- Carries a robot's forearm from its shoulder, with a Ø42 cable conduit led along it.
- Datum: shoulder axis and shoulder output face; "out" is away from the robot.
- Shoulder output: Ø150, Ø60 spigot, sixteen M10 on Ø116.
- Elbow output: axis 680 away, face 45 further out; Ø106, Ø36 spigot, twelve M8 on Ø76.
- Both outputs: a Ø6 diamond pin on the screw circle, midway between two screws, and grease through an M10 × 1 plug in this part. The conduit's strap at the elbow needs an M6 thread, and each axis a Ø5 gauge hole.
- Shoulder stops: buffer faces at −90° and 144° from level, radius 137, 22 inward of the datum, round a Ø228 barrel. Travel −35° to 155°, plus 3°. Crash force 44 kN.
- Elbow stops: forearm pins Ø22 and Ø28, at radii 134 and 98, touch at 172° (rising) and 171° (falling) from the arm's line, against Ø25 × 50 buffers with M6 studs that this part carries 12 inward of the elbow face. Crash force 13 kN.
- Peak shoulder torque 2,500 N m; low mass matters.
- Customers need M8 threads outside.
- 200 a year, factory hall.

Torque, low mass and an inner cable path all point to a hollow closed section. At 200 a year that is a cored sand casting in A356, milled at its joints.

- **Body:** outer wall 11 mm, flanks 10 to 12. The waist is 124 mm wide. Taken as 122 × 112 round a 100 × 90 core, it sees about 16 MPa at 2,500 N m, and 39 in a crash (44 kN × 0.137 m).
- **Openings:** teardrops of 77 and 54 mm radius let in the conduit and give a straight way to both screw circles.
- **Joint floors:** 20 mm at the shoulder and 15 at the elbow. Each has a milled seat for a steel ring under the screw heads.
- **Shoulder lug:** buffers 234° apart and 196° of travel leave 38° for the lug. It spans −52° to −14° from the arm's line. As drawn it can't be moulded: it overhangs the flank by nearly 30 mm and starts 40 mm short of the mould's parting, so it locks the pattern in the sand. Before the pattern is made, run the lug back to the parting, 52 mm out from the datum; that adds about 0.1 kg.
- **Elbow anvils:** cast lugs on the inner face take the buffers along their axes. The one standing out behind the arm has a gusset.
- **Customers' pads:** two, each with three M8 threads.

The model, in build123d:

```python
"""Upper arm. The origin lies on the shoulder axis, 64 inward of the shoulder output face; x runs toward the elbow, and out is -y.
A2 is the shoulder's axis, A3 the elbow's."""

import functools
import math
from types import SimpleNamespace as Sizes
from build123d import *

ARM_LENGTH = 680
A3_RANGE = (-130, 154)
STOCK = 3
DRAFT = 1.2
LEAD = 0.5
GAUGE_D, GAUGE_L = 5, 6  # a pair of reamed holes across each axis takes the gauge that sets its zero
DOWEL_D, DOWEL_L, DOWEL_FIT = 6, 16, 0.02  # a diamond pin, as the spigot does the centring; its hole is reamed so much under here, and over in the carrier
PITCH = {3: 0.5, 4: 0.7, 5: 0.8, 6: 1, 8: 1.25, 10: 1.5, 12: 1.75}
TAP_DRILL = {3: 2.5, 4: 3.3, 5: 4.2, 6: 5, 8: 6.8, 10: 8.5, 12: 10.2}
CLEARANCE = {3: 3.4, 4: 4.5, 5: 5.5, 6: 6.6, 8: 9, 10: 11, 12: 13.5}
RV2 = Sizes(out_d=150, spigot=60, body=176, flange=210, flange_z=(12, 34), length=78, pcd=194, count=24, screw=8,
            out_pcd=116, out_count=16, out_screw=10, hollow=24, ratio=121, grams=(5200, 7300, 500))
RV3 = Sizes(out_d=106, spigot=36, body=126, flange=159, flange_z=(11, 27), length=62, pcd=143, count=16, screw=8,
            out_pcd=76, out_count=12, out_screw=8, hollow=20, ratio=126, grams=(2600, 3400, 300))
RV_SPIGOT_H = 4
PLUG_D = 10
STOP_PIN, OVERRUN = Sizes(d=22, h=25, stud=16, pitch=1.5, stud_l=20, boss=32), 3  # the stops meet so many degrees beyond an axis's range
ELBOW_BUFFER = Sizes(d=25, h=50, stud=6, stud_l=12)  # takes the 110 J of A3 in 22 mm with 13 kN
DRAIN_D = 6.6
A2_FACE = -64  # the A2 carrier's face, and the upper arm's
ANVIL_MILL = 14
CLAMP_SCREW = 6
CLAMP_THREAD = 11
SHOULDER_R, HEAD_R, ARM_EDGE_R = 110, 72, 11
ARM_WALL, ARM_PARTING, ARM_INNER_EDGE_R = 11, -116, 4
ARM_WIDTHS = ((113, 82), (224, 68), (380, 62), (520, 63), (610, 68))  # x, half width
ARM_OUTER = ((-125, -126), (0, -160), (110, -189), (230, -208), (370, -213), (510, -208), (600, -190), (680, -162), (765, -130))  # x, y
ARM_INNER = ((100, -66), (370, -101), (590, -111))  # x, y
LOWER_OPENING, UPPER_OPENING = (77, 32, 72), (54, 23, 62)  # radius, tip radius, distance of the tip's centre
A3_FACE = -109  # the A3 carrier's face, and the arm head's
SHOULDER_FLOOR, HEAD_FLOOR, SHOULDER_HUB, HEAD_HUB, HUB_RISE = -84, -124, 76, 36, 7
A2_RING = (140, 80)
A3_RING = (96, 44)
ARM_PADS, ARM_PAD, ARM_PAD_Y, ARM_PAD_PITCH = (184, 517), (70, 24), -214, 25
ARM_DRAINS = ((86, 14), (612, 9))  # x, and z to both sides; they also clamp the arm for milling
A2_LUG = Sizes(angle=-33, half=19, radii=(119, 148), y=(-76, -28))  # on the inner face; it meets the turntable's two buffers
A3_ANVIL = Sizes(y=-97, inset=2.5, width=30, end=-86, tips=(12, 17), roots=(19, 23))
ANVIL_GUSSET = Sizes(reach=40, depth=50)  # carries the anvil that stands out behind the arm
STRAP_X, HEAD_PLUG_X = -8, 10.5  # on the head's hub
ARM_NUB = Sizes(at=(562, -70), d=10)
BUFFER = Sizes(r=98, angle=-32, d=28, h=41, seat=-66, back=-34, stud=20, pitch=1.5, stud_l=30)  # the steel pin under the elbow
A3_STOP = Sizes(r=134, angle=39, wall=22)  # the forearm's other steel pin, behind the conduit
MARK_PAD_AT = (88, 14)
SLOPE = math.tan(math.radians(DRAFT))
UP, DOWN = Location(), Rot(180, 0, 0)
FRONT, REAR = Location(Plane.YZ), Location(Plane((0, 0, 0), (0, -1, 0), (-1, 0, 0)))
NEAR, FAR = Location(Plane.XZ), Location(Plane((0, 0, 0), (-1, 0, 0), (0, 1, 0)))
HEAD = Pos(ARM_LENGTH, 0, 0)
ON_BASE = (Align.CENTER, Align.CENTER, Align.MIN)
CUT = Mode.SUBTRACT


def up(z):
    return Pos(0, 0, z)


def spin(angle):
    return Rot(0, 0, angle)


def circle_of(place, pcd, count, first=0.0, step=None):
    """Seats on a pitch circle about the place's z."""
    return [place * spin(first + k * (step or 360 / count)) * Pos(pcd / 2, 0) for k in range(count)]


def row_of(place, pitch, count):
    return [place * Pos((k - (count - 1) / 2) * pitch, 0) for k in range(count)]


def lifted(seats, z):
    return [seat * up(z) for seat in seats]


def half_section(*corners, lead=LEAD):
    """A turned half section through (diameter, z) or (diameter, z, chamfer); every square outside corner gets a lead-in."""
    points = [Vector(c[0] / 2, 0, c[1]) for c in corners]
    around = list(zip(points[-1:] + points[:-1], points, points[1:] + points[:1]))
    hand = sum(p.cross(q).Y for _, p, q in around)
    outline = []
    for corner, (a, p, b) in zip(corners, around):
        square = p.X > 0 and (p - a).cross(b - p).Y * hand > 0 and abs((p - a).dot(b - p)) < 1e-6 and min((p - a).length, (b - p).length) > 0.1
        size = corner[2] if len(corner) > 2 else min(lead, 0.4 * (p - a).length, 0.4 * (b - p).length) * square
        outline += [p + (a - p).normalized() * size, p + (b - p).normalized() * size] if size else [p]
    return Face(Wire.make_polygon(outline))


def disc(place, d, z0, z1, mode=Mode.ADD):
    with Locations(place * up(min(z0, z1))):
        Cylinder(d / 2, abs(z1 - z0), align=ON_BASE, mode=mode)


def boss(place, d, z0, z1, mode=Mode.ADD, draft=DRAFT):
    """A drafted round that is d across at its end z1."""
    with Locations(place * up(z0)):
        Cone(d / 2 + (z1 - z0) * math.tan(math.radians(draft)), d / 2, z1 - z0, align=ON_BASE, mode=mode)


def pad(place, size, corner, z0, z1, mode=Mode.ADD, draft=DRAFT):
    """A drafted pad, or pocket, that has its size at its end z1."""
    with BuildSketch(Plane(place * up(z1))) as outline:
        RectangleRounded(*size, corner)
    extrude(outline.sketch, z0 - z1, taper=-draft, mode=mode)


def bore(place, d, depth, lead=1.0):
    """A seat that goes down from the place, with a lead-in at its mouth."""
    shape = Solid.revolve(half_section((0, 0), (d + 2 * lead, 0), (d, -lead), (d, -depth), (0, -depth), lead=0), 360, Axis.Z)
    with Locations(place):
        add(shape, mode=CUT)


def holes(seats, d, depth, above=0.0):
    with Locations(*lifted(seats, -depth)):
        Cylinder(d / 2, depth + above, align=ON_BASE, mode=CUT)


def tapped(seats, size, depth, pitch=None, drilled=None):
    """Blind threads; the tap drill goes three pitches deeper, or as deep as drilled."""
    core = size - pitch if pitch else TAP_DRILL[size]
    floor = -(drilled or depth + 3 * (pitch or PITCH[size]))
    shape = Solid.revolve(half_section((0, 0), (size, 0), (size, -depth), (core, -depth), (core, floor), (0, floor - 0.3 * core), lead=0), 360, Axis.Z)
    with Locations(*seats):
        add(shape, mode=CUT)


def arc_lug(place, radii, half, z0, z1):
    """Part of a ring, so many degrees to each side of the place's x, rounded and drafted; it has its size at its end z1."""
    with BuildSketch(Plane(place * up(z1))) as plan:
        Polygon((0, 0), *[tuple(Vector(2 * radii[1], 0).rotate(Axis.Z, side * half))[:2] for side in (-1, 1)], align=None)
        Circle(radii[1], mode=Mode.INTERSECT)
        Circle(radii[0], mode=CUT)
        fillet(plan.vertices(), STOCK)
    extrude(plan.sketch, z0 - z1, taper=-DRAFT)


def dowel_hole(seat, tight):
    """Reamed blind, with the drill a little deeper."""
    d, depth, core = DOWEL_D + (-DOWEL_FIT if tight else DOWEL_FIT), DOWEL_L / 2 + 0.5, DOWEL_D - 0.2
    shape = Solid.revolve(half_section((0, 0), (d + 0.8, 0), (d, -0.4), (d, -depth), (core, -depth), (core, -depth - 1), (0, -depth - 1 - 0.3 * core), lead=0), 360, Axis.Z)
    with Locations(seat):
        add(shape, mode=CUT)


def gauge_hole(seat, depth=GAUGE_L):
    """Reamed blind, with the drill a little deeper."""
    core = GAUGE_D - 0.2
    shape = Solid.revolve(half_section((0, 1), (GAUGE_D, 1), (GAUGE_D, -depth), (core, -depth), (core, -depth - LEAD), (0, -depth - LEAD - 0.3 * core), lead=0), 360, Axis.Z)
    with Locations(seat):
        add(shape, mode=CUT)


A2_LUG_PLACE = NEAR * spin(A2_LUG.angle)
A2_OUT_SEATS = circle_of(NEAR * up(-SHOULDER_FLOOR), RV2.out_pcd, RV2.out_count)
A3_OUT_SEATS = circle_of(HEAD * NEAR * up(-HEAD_FLOOR), RV3.out_pcd, RV3.out_count)
ARM_DRAIN_SEATS = [Pos(x, y, side * z) * FAR for (x, z), y in zip(ARM_DRAINS, (ARM_INNER[0][1], ARM_INNER[2][1])) for side in (-1, 1)]
ARM_PAD_FACES = [Pos(x, ARM_PAD_Y, 0) * NEAR * spin(90) for x in ARM_PADS]
A3_ANVILS = [HEAD * FAR * spin(end - 180 - pin.angle + side * (OVERRUN + math.degrees(math.asin((d + ELBOW_BUFFER.h) / 2 / pin.r))))
             * Pos(pin.r - A3_ANVIL.inset, side * ELBOW_BUFFER.h / 2) * spin(side * 90)  # x leads from the buffer's seat into its anvil
             for end, side, pin, d in zip(A3_RANGE, (-1, 1), (A3_STOP, BUFFER), (STOP_PIN.d, BUFFER.d))]
A3_BUFFER_SEATS = [anvil * up(A3_ANVIL.y) * REAR for anvil in A3_ANVILS]
HUB_PLUG_SEAT = NEAR * up(HUB_RISE - SHOULDER_FLOOR)
STRAP_SEAT, HEAD_PLUG_SEAT = (HEAD * NEAR * Pos(x, 0, HUB_RISE - HEAD_FLOOR) for x in (STRAP_X, HEAD_PLUG_X))
ARM_GAUGES = [A2_LUG_PLACE * Pos(A2_LUG.radii[1], 0, 8 - A2_LUG.y[1]) * FRONT, HEAD * Pos(MARK_PAD_AT[1], ARM_PARTING - 2, -HEAD_R + 1) * DOWN]


def carrier_dowel(unit):
    """Between two screws of a reducer's carrier; z points into the carrier."""
    return spin(-180 / unit.out_count) * Pos(unit.out_pcd / 2, 0)


def anvil_cut(seat, buffer):
    """The way of the mill that faces a buffer's seat with its side."""
    with BuildSketch(Plane(seat * up(ANVIL_MILL / 2) * NEAR)) as way:
        SlotCenterToCenter(buffer.d + 2, ANVIL_MILL)
    return way.sketch


def arm_outline(y, inset):
    """The arm seen from the side: two round ends and a hollow waist."""
    low, high = (SHOULDER_R - inset, 20), (HEAD_R - inset, 5)  # radius, and the angle at which the flank leaves it
    start = Vector(low[0], 0).rotate(Axis.Z, 90 - low[1])
    end = Vector(ARM_LENGTH, 0) + Vector(high[0], 0).rotate(Axis.Z, 90 + high[1])
    with BuildSketch(Plane.XZ.offset(-y)) as outline:
        with BuildLine():
            Spline(start, *[(x, half - inset) for x, half in ARM_WIDTHS], end, tangents=(Vector(1, 0).rotate(Axis.Z, -low[1]), Vector(1, 0).rotate(Axis.Z, high[1])))
            mirror(about=Plane.XZ)
            ThreePointArc(start, (-low[0], 0), (start.X, -start.Y))
            ThreePointArc(end, (ARM_LENGTH + high[0], 0), (end.X, -end.Y))
        make_face()
    return outline.sketch.face()


def arm_depth(inset, floors):
    """The arm seen from the front: a bowed outer face, and an inner one that swells toward the shoulder."""
    outer = [(x, y + inset) for x, y in ARM_OUTER if not inset or x <= ARM_LENGTH]
    low, middle, high = [(x, y) for (x, _), y in zip(ARM_INNER, (floors[0], ARM_INNER[1][1] - inset, floors[1]))]
    with BuildSketch(Plane.XY.offset(-2 * SHOULDER_R)) as profile:
        with BuildLine():
            Spline(*outer)
            Polyline(outer[0], (outer[0][0], low[1]), low)
            Spline(low, middle, high, tangents=((1, 0), (1, 0)))
            Polyline(high, (outer[-1][0], high[1]), outer[-1])
        make_face()
    return profile.sketch


def opening(place, radius, tip, distance):
    """A teardrop that points along the place's x."""
    lean = math.degrees(math.asin((radius - tip) / distance))
    a, b = Vector(radius, 0).rotate(Axis.Z, 90 - lean), Vector(distance, 0) + Vector(tip, 0).rotate(Axis.Z, 90 - lean)
    with BuildSketch(Plane(place)) as drop:
        with BuildLine():
            ThreePointArc(a, (-radius, 0), (a.X, -a.Y))
            ThreePointArc(b, (distance + tip, 0), (b.X, -b.Y))
            Line(a, b)
            Line((a.X, -a.Y), (b.X, -b.Y))
        make_face()
    return drop.sketch


def arm_lug(back):
    """Runs round the shoulder's barrel, from y = back to its end."""
    arc_lug(A2_LUG_PLACE * DOWN, A2_LUG.radii, A2_LUG.half, back, A2_LUG.y[1])


def anvil_section(anvil, y, x0, x1):
    """Through an A3 anvil or its gusset, whose faces fall away from the parting."""
    grow = 2 * SLOPE * (A3_ANVIL.end - ARM_PARTING - abs(y - ARM_PARTING))
    with BuildSketch(Plane(anvil * Pos((x0 + x1 - grow / 2) / 2, 0, y))) as section:
        RectangleRounded(x1 - x0 + grow / 2, A3_ANVIL.width + grow, STOCK)
    return section.sketch.face()


@functools.cache
def upper_arm_blank():
    """The arm as cast, before it is cored."""
    with BuildPart() as blank:
        for y in (ARM_OUTER[4][1] - 10, A2_FACE + 10):
            loft([arm_outline(ARM_PARTING, 0), arm_outline(y, abs(y - ARM_PARTING) * SLOPE)], ruled=True)
        extrude(arm_depth(0, (ARM_INNER[0][1], ARM_INNER[2][1])), 4 * SHOULDER_R, dir=(0, 0, 1), mode=Mode.INTERSECT)
        fillet(blank.faces().sort_by(lambda f: f.normal_at().Y)[0].edges(), ARM_EDGE_R)
        fillet([e for e in blank.edges() if e.center().Y > ARM_PARTING + 1 and abs(e.tangent_at(0.5).Y) < 0.5 and not (e.geom_type == GeomType.LINE and abs(e.center().Z) < 1)], ARM_INNER_EDGE_R)
        boss(FAR, RV2.out_d + 4, SHOULDER_FLOOR + 4, A2_FACE + STOCK)
        boss(HEAD * FAR, RV3.out_d + 4, ARM_PARTING + 1, A3_FACE + STOCK)
        for face in ARM_PAD_FACES:
            pad(face, ARM_PAD, ARM_PAD[1] / 2 - 1, -18, STOCK, draft=8)
        for anvil, root, tip in zip(A3_ANVILS, A3_ANVIL.roots, A3_ANVIL.tips):
            loft([anvil_section(anvil, ARM_PARTING, -STOCK, root), anvil_section(anvil, A3_ANVIL.end, -STOCK, tip)], ruled=True)
        rear, root, start = A3_ANVILS[1], A3_ANVIL.roots[1], -ANVIL_GUSSET.reach
        loft([anvil_section(rear, ARM_PARTING, start, root), anvil_section(rear, ARM_PARTING - ANVIL_GUSSET.depth, start, start + root)], ruled=True)
        arm_lug(A2_LUG.y[0])
        with Locations((ARM_NUB.at[0], ARM_PARTING, ARM_NUB.at[1] + ARM_NUB.d / 2)):
            Sphere(ARM_NUB.d / 2)
    return blank.part


@functools.cache
def upper_arm_core():
    """The way for the conduit, from one opening to the other."""
    floors = (SHOULDER_FLOOR + 1, HEAD_FLOOR + 1)
    with BuildPart() as core:
        extrude(arm_outline(A2_FACE, ARM_WALL + 1), 160, dir=(0, -1, 0))
        extrude(arm_depth(ARM_WALL, floors), 4 * SHOULDER_R, dir=(0, 0, 1), mode=Mode.INTERSECT)
        fillet([e for e in core.edges() if abs(e.tangent_at(0.5).Y) < 0.5 and e.bounding_box().size.X > 20], ARM_INNER_EDGE_R)
        extrude(opening(NEAR * up(-floors[0]), *LOWER_OPENING), 125)
        extrude(opening(HEAD * NEAR * up(-floors[1]) * spin(180), *UPPER_OPENING), 85)
        for place, floor, ring, hub in ((NEAR, SHOULDER_FLOOR, A2_RING, SHOULDER_HUB), (HEAD * NEAR, HEAD_FLOOR, A3_RING, HEAD_HUB)):
            boss(place, ring[0] + 2, -floor - 4, -floor + STOCK, CUT, 20)
            boss(place, hub + 2 * STOCK, -floor, -floor + HUB_RISE + STOCK, CUT)
    return core.part


with BuildPart() as arm:
    add(upper_arm_blank())
    add(upper_arm_core(), mode=CUT)
    for place, face, floor, unit, ring, hub, seats in ((UP, A2_FACE, SHOULDER_FLOOR, RV2, A2_RING, SHOULDER_HUB, A2_OUT_SEATS), (HEAD, A3_FACE, HEAD_FLOOR, RV3, A3_RING, HEAD_HUB, A3_OUT_SEATS)):
        # The carrier's face and spigot
        disc(place * FAR, unit.out_d + 20, face, face + 2 * STOCK, CUT)
        bore(place * FAR * up(face), unit.spigot, RV_SPIGOT_H + LEAD)
        dowel_hole(place * FAR * up(face) * carrier_dowel(unit), True)
        # The seat of the screw ring round the hub
        with Locations(place * NEAR * up(-floor)):
            add(Solid.revolve(half_section((0, HUB_RISE), (hub, HUB_RISE), (hub, 0), (ring[0] + 6, 0), (ring[0] + 6, 12), (0, 12), lead=0), 360, Axis.Z), mode=CUT)
        holes(seats, CLEARANCE[unit.out_screw], face - floor)
    holes(ARM_DRAIN_SEATS, DRAIN_D, A2_FACE - SHOULDER_FLOOR, 1)
    holes([HUB_PLUG_SEAT], PLUG_D, A2_FACE - SHOULDER_FLOOR + HUB_RISE)
    holes([HEAD_PLUG_SEAT], PLUG_D, A3_FACE - HEAD_FLOOR + HUB_RISE)
    tapped([STRAP_SEAT], CLAMP_SCREW, CLAMP_THREAD)
    for seat in A3_BUFFER_SEATS:
        extrude(anvil_cut(seat, ELBOW_BUFFER), ELBOW_BUFFER.d / 2 + LEAD, both=True, mode=CUT)
    holes(A3_BUFFER_SEATS, ELBOW_BUFFER.stud, max(A3_ANVIL.roots))
    for seat in ARM_GAUGES:
        gauge_hole(seat, GAUGE_L + 2)
    for face in ARM_PAD_FACES:
        pad(face, (ARM_PAD[0] + 10, ARM_PAD[1] + 10), 5, 0, 2 * STOCK, CUT, 0)
        tapped(row_of(face, ARM_PAD_PITCH, 3), 8, 10)

result = arm.part
```
